Housing for an air-driven half-turn actuator. Two racks turn one pinion between them. The datum is the pinion's axis where it meets the front face; x is sideways, y runs back, z up.

- Racks: 68 mm long, on 20 mm guide rings, upright at x = ±17, y = 18. Each travels 14.14 mm either way from the middle.
- Pinion: 20 mm over the teeth, from y = 10.5 to 25.5.
- Bearings: 12 x 21 x 5 from y = 3.5, and 30 x 42 x 7 from y = 34. The second stands out behind, under a retainer with four M4 screws on a 53 mm circle, 15 degrees either side of vertical.
- A cap closes each end. Air must also pass from cap to cap on each side.
- Two 4 mm dowels enter from below at x = ±30.5, y = 33.5.
- The lower end stands in a 68.6 x 38.6 mm pocket.
- Two slots a side, 4.4 mm wide, for position switches.
- Air up to 0.90 MPa; coolant outside. 150 a year.

Rack bores, air passages and switch slots all run the full height, so one section holds them all. I extrude it in 6063-T6, 68 x 38 mm, saw it, and machine it from its ends, front and rear. The 3 mm passages come with the section; drilling them would mean 33 diameters of depth. The rack bores come at 18 mm and are bored and honed to 20, since an extruded wall is too rough and out of round for sliding seals.

Switch slots 4.4 mm wide right out to the face would have nothing to hold a switch in. So the section has lips, 0.8 mm thick, that narrow each mouth to 3 mm; a round 4 mm switch still slides freely behind them. It goes in from above, through the top cap's slots, which stay 4.4 mm wide out to the face.

Each rack sweeps 68 + 28.3 = 96.3 mm. A length of 98 leaves 0.86 mm before each cap.

The thinnest wall beside a rack bore under air is 2.4 mm, at a front mounting hole. Hoop stress there is about 0.9 x 20 / (2 x 2.4) = 3.8 MPa, so pressure does not size the section.

A 21 mm room for the pinion cuts into both bores, where the teeth mesh. The bearing seats are bored on the same axis. One dowel gets a round hole and the other a slot, so their spacing cannot bind. Each end has four M4 threads and a chamfer to lead the rack seals in. At 0.5 mm and 45 degrees that chamfer would be steep enough to nick an O-ring, so it lies at 20 degrees to the bore's axis and is 1.2 mm long. It opens the mouth to 20.9 mm, just over the seal's 20.7. The seals stop about 2.5 mm inside the ends, so they never run onto it. The front also has two M10 mounting holes and a locating slot.

CAD program (CadQuery, mm):

```python
"""Actuator body."""

import math
import cadquery as cq

PITCH = {4: 0.7}
CORE = {4: 3.3, 10: 8.5}
RUN_OUT = 2  # pitches of plain drilling under a blind thread
SLIP = 0.02  # a dowel's sliding hole
SNUG = 0.01
RUN = 0.05  # running and locating fits
FLOAT = 1  # a dowel's room along its slot
LEAD = 0.5  # lead-in chamfers and broken edges
SEAL_LEAD, SEAL_LEAD_L = 20, 1.2  # degrees and length, where an O-ring is pushed in
FOOT_DOWEL_SUNK = 9
ACT_W = 68
ACT_DEPTH = 38
ACT_HALF = 49
ACT_R = 1
FRONT_RELIEF = [(12.5, 0), (13.4, 0.9), (23.4, 0.9), (23.9, 1.4), (24.4, 0.9), (29, 0.9), (29.9, 0)]
SENSOR_Y, SENSOR_W, SENSOR_DEPTH = (12, 25), 4.4, 4.6
SENSOR_MOUTH, SENSOR_LIP = 3, 0.8  # the lips that hold a switch in: the gap between them, and their thickness
CAP_SCREWS = [(i * x, y) for x, y in ((26.4, 5), (12.2, 33)) for i in (-1, 1)]
CAP_SCREW_DEPTH = 9.5
MOUNT_Z, MOUNT_DEPTH, MOUNT_ROOM, MOUNT_SUNK, MOUNT_MOUTH = 40.5, 15, 14, 8.5, 11.5
LOCATE_Z, LOCATE_W, LOCATE_L, LOCATE_DEPTH = 28, 4.2, 6, 4.5
PILOT_D, PILOT_DEPTH = 22, 3.5
FRONT_BEARING, REAR_BEARING = (12, 21, 5), (30, 42, 7)  # 6801-2RS and 6806-2RS
WALL_BORE, WALL_Y, GEAR_ROOM, REAR_SEAT_Y, REAR_RELIEF = 18.5, 10, 21, 34, 39
RACK_X, RACK_Y, RACK_BORE = 17, 18, 20
PASSAGE_X = 24
PASSAGE_Y = 33.5
PASSAGE_D = 3
FOOT_DOWELS = [(30.5, 33.5), (-30.5, 33.5)]
RETAINER_DEPTH = 7
RETAINER_CIRCLE = 53
PY = (0, 1, 0)
NY = (0, -1, 0)
PZ = (0, 0, 1)
NZ = (0, 0, -1)
SIDES = (-1, 1)


def level(points, z):
    return [(x, y, z) for x, y in points]


def circle_of(diameter, angles):
    return [(diameter / 2 * math.cos(math.radians(a)), diameter / 2 * math.sin(math.radians(a))) for a in angles]


def bored(points, out, profile):
    """Round holes from a face that looks along out; the profile gives radii and depths, down to the axis."""
    hole = (
        cq.Workplane("XZ")
        .polyline([(0, 0)] + [(r, -depth) for r, depth in profile])
        .close()
        .revolve(360, (0, 0), (0, 1))
        .val()
    )
    return cq.Workplane().newObject([hole.moved(cq.Plane(p, normal=out).location) for p in points])


def drilled(points, out, d, depth):
    """Blind holes that end in the drill's point."""
    return bored(points, out, [(d / 2, 0), (d / 2, depth), (0, depth + 0.3 * d)])


def tapped(points, out, d, depth):
    core, end = CORE[d], depth + RUN_OUT * PITCH[d]
    return bored(
        points, out, [(d / 2, 0), (d / 2, depth), (core / 2, depth), (core / 2, end), (0, end + 0.3 * core)]
    )


RACKS = [(i * RACK_X, RACK_Y) for i in SIDES]
PASSAGES = [(i * PASSAGE_X, PASSAGE_Y) for i in SIDES]
RETAINER_ANGLES = [a + i * 15 for a in (90, 270) for i in SIDES]
RETAINER_SCREWS = circle_of(RETAINER_CIRCLE, RETAINER_ANGLES)

sensor_slots = [(i * ACT_W / 2, y) for i in SIDES for y in SENSOR_Y]
sensor_lips = [(i * (ACT_W - SENSOR_LIP) / 2, y) for i in SIDES for y in SENSOR_Y]
mounts = [(0, i * MOUNT_Z) for i in SIDES]
section = cq.Workplane("XY")

body = (
    section.box(ACT_W, ACT_DEPTH, 2 * ACT_HALF, centered=(True, False, True))
    .edges("|Z")
    .fillet(ACT_R)
    .cut(section.pushPoints(sensor_slots).slot2D(2 * SENSOR_DEPTH, SENSOR_W).extrude(ACT_HALF, both=True))
    # the slots' lips
    .union(section.pushPoints(sensor_lips).rect(SENSOR_LIP, SENSOR_W + 1).extrude(ACT_HALF, both=True))
    .cut(section.pushPoints(sensor_lips).rect(2 * SENSOR_LIP, SENSOR_MOUTH).extrude(ACT_HALF, both=True))
    .cut(section.pushPoints(PASSAGES).circle(PASSAGE_D / 2).extrude(ACT_HALF, both=True))
)
for i in SIDES:
    body = body.cut(section.polyline([(i * x, y) for x, y in FRONT_RELIEF]).close().extrude(ACT_HALF, both=True))

# leads the rack seals in
rack_mouth = RACK_BORE / 2 + SEAL_LEAD_L * math.tan(math.radians(SEAL_LEAD))
body = body.cut(
    bored(
        level(RACKS, ACT_HALF),
        PZ,
        [
            (rack_mouth, 0),
            (RACK_BORE / 2, SEAL_LEAD_L),
            (RACK_BORE / 2, 2 * ACT_HALF - SEAL_LEAD_L),
            (rack_mouth, 2 * ACT_HALF),
            (0, 2 * ACT_HALF),
        ],
    )
)
for i in SIDES:
    body = body.cut(tapped(level(CAP_SCREWS, i * ACT_HALF), (0, 0, i), 4, CAP_SCREW_DEPTH))

# one foot dowel has a round hole, the other a slot that points toward it
body = body.cut(drilled(level(FOOT_DOWELS[:1], -ACT_HALF), NZ, 4 + SLIP, FOOT_DOWEL_SUNK + 1))
body = body.cut(
    cq.Workplane("XY", origin=(0, 0, -ACT_HALF))
    .pushPoints(FOOT_DOWELS[1:])
    .slot2D(FLOAT + 4 + RUN, 4 + RUN)
    .extrude(FOOT_DOWEL_SUNK + 1)
)

# along the pinion
front_seat = (FRONT_BEARING[1] - SNUG) / 2
front_seat_end = PILOT_DEPTH + FRONT_BEARING[2]
rear_seat = REAR_BEARING[1] / 2
body = body.cut(
    bored(
        [(0, 0, 0)],
        NY,
        [
            (PILOT_D / 2 + LEAD, 0),
            (PILOT_D / 2, LEAD),
            (PILOT_D / 2, PILOT_DEPTH),
            (front_seat, PILOT_DEPTH),
            (front_seat, front_seat_end),
            (WALL_BORE / 2, front_seat_end),
            (WALL_BORE / 2, WALL_Y),
            (GEAR_ROOM / 2, WALL_Y),
            (GEAR_ROOM / 2, REAR_SEAT_Y - LEAD),
            (REAR_RELIEF / 2, REAR_SEAT_Y - LEAD),
            (REAR_RELIEF / 2, REAR_SEAT_Y),
            (rear_seat, REAR_SEAT_Y),
            (rear_seat, ACT_DEPTH - LEAD),
            (rear_seat + LEAD, ACT_DEPTH),
            (0, ACT_DEPTH),
        ],
    )
)
body = body.cut(tapped([(x, ACT_DEPTH, z) for x, z in RETAINER_SCREWS], PY, 4, RETAINER_DEPTH))

# the spare mounting holes and the locating slot
body = body.cut(
    bored(
        [(x, 0, z) for x, z in mounts],
        NY,
        [
            (MOUNT_MOUTH / 2, 0),
            (10 / 2, (MOUNT_MOUTH - 10) / 2),
            (10 / 2, MOUNT_DEPTH),
            (CORE[10] / 2, MOUNT_DEPTH),
            (CORE[10] / 2, ACT_DEPTH - MOUNT_SUNK),
            (MOUNT_ROOM / 2, ACT_DEPTH - MOUNT_SUNK),
            (MOUNT_ROOM / 2, ACT_DEPTH),
            (0, ACT_DEPTH),
        ],
    )
)
body = body.cut(
    cq.Workplane("XZ").center(0, LOCATE_Z).slot2D(LOCATE_L, LOCATE_W, 90).extrude(-LOCATE_DEPTH)
)

result = body
```
